This piece closes the top of an outrunner's rotor and drives the propeller. It turns anticlockwise seen from above, at up to 8,900 rpm under load. Heights in mm from the motor's foot.

- Steel ring below: bore 21.5, outside 23.5, top at 12.2; magnets inside it end at 11.2.
- Shaft: 2.02 across, its top at 17.8; a 3.1 collar under the bell ends at 15.
- Fixed parts under it: coils up to 12.5 within radius 9; bearing tube up to 14.5.
- Propeller: hub 10.4 across, seated at 20, tapped M4 x 0.7 to a depth of 10.6. It goes on by hand and must not unscrew in running.
- Torque 0.069 N m at most, lift 2.4 N, and knocks on the blades.
- Air must get out of the motor at the top.
- 100,000 a year; gold.

Knocks on the blades end in the stud, so I take 7075-T6, turned in one piece with it. Turning also keeps the stud true to the shaft's hole. The windows are milled, and the piece is anodised gold.

For anticlockwise running the thread is right-hand: the propeller's drag then screws it down. The stud is 9.5 mm long with a relief of 3 mm diameter at its foot, so the hub seats flat on an 8.6 mm collar. At the relief 69 N mm gives 16 x 69 / (π x 27) = 13 MPa, which leaves plenty for knocks. The shaft's hole ends below the relief, so the stud is solid there.

Below, a spigot 1 mm deep presses into the ring with 0.02 mm and centres it. The ceiling at 15 clears the bearing tube by 0.5 mm and rests on the shaft's collar.

The top is a cone with three large scoops cut through it for air. Three spokes remain, each forked by a 2.6 mm slot.

The part in CadQuery (millimetres):

```python
"""Motor bell B. The rotor's top: three forked spokes and the propeller's stud, right-hand."""

import math
import cadquery as cq

MOTOR_D = 23.5
RING_Z, RING_H, RING_BORE = 4, 8.2, 21.5
BELL_RIM, BELL_CEILING, BELL_BORE, BELL_SPIGOT = 14.6, 15, 18.6, 1
BELL_CONE, BELL_TOP, COLLAR_D = 19.3, 20, 8.6
SCOOP_R, SCOOP_AT, SPOKE_SLOT, SPOKE_SLOT_AT = 10.5, 16.3, 2.6, 7.5
STUD_D = 4
STUD_L = 9.5
RELIEF_D = 3
RELIEF_L = 1.3
SHAFT_D = 2
SHAFT_HOLE = 18.4
PRESS = 0.02


def tan(a):
    return math.tan(math.radians(a))


def turned(profile):
    return cq.Workplane("XZ").polyline(profile).close().revolve(360, (0, 0), (0, 1))


def bell_profile():
    """Radius and height, from the shaft's hole over the rim to the stud's tip."""
    r, seat, stud, tip = MOTOR_D / 2, RING_Z + RING_H, STUD_D / 2, BELL_TOP + STUD_L
    spigot, hole = (RING_BORE + PRESS) / 2, SHAFT_D / 2
    return [(0, SHAFT_HOLE + hole * tan(20)), (hole, SHAFT_HOLE), (hole, BELL_CEILING + 0.15), (hole + 0.15, BELL_CEILING), (BELL_BORE / 2, BELL_CEILING), (BELL_BORE / 2, seat - BELL_SPIGOT), (spigot - 0.2, seat - BELL_SPIGOT), (spigot, seat - BELL_SPIGOT + 0.2),
            (spigot, seat), (r, seat), (r, BELL_CEILING), (COLLAR_D / 2, BELL_CONE), (COLLAR_D / 2, BELL_TOP), (RELIEF_D / 2, BELL_TOP), (RELIEF_D / 2, BELL_TOP + RELIEF_L),
            (stud, BELL_TOP + RELIEF_L), (stud, tip - 0.5), (stud - 0.5, tip), (0, tip)]


rim = cq.Workplane("XY", origin=(0, 0, BELL_RIM))
scoops = rim.polarArray(SCOOP_AT, 60, 360, 3).circle(SCOOP_R).extrude(BELL_TOP - BELL_RIM)
slots = (
    rim.polarArray(SPOKE_SLOT_AT + 3, 0, 360, 3)
    .slot2D(6 + SPOKE_SLOT, SPOKE_SLOT)
    .extrude(BELL_TOP - BELL_RIM)
)

result = turned(bell_profile()).cut(scoops).cut(slots)
```
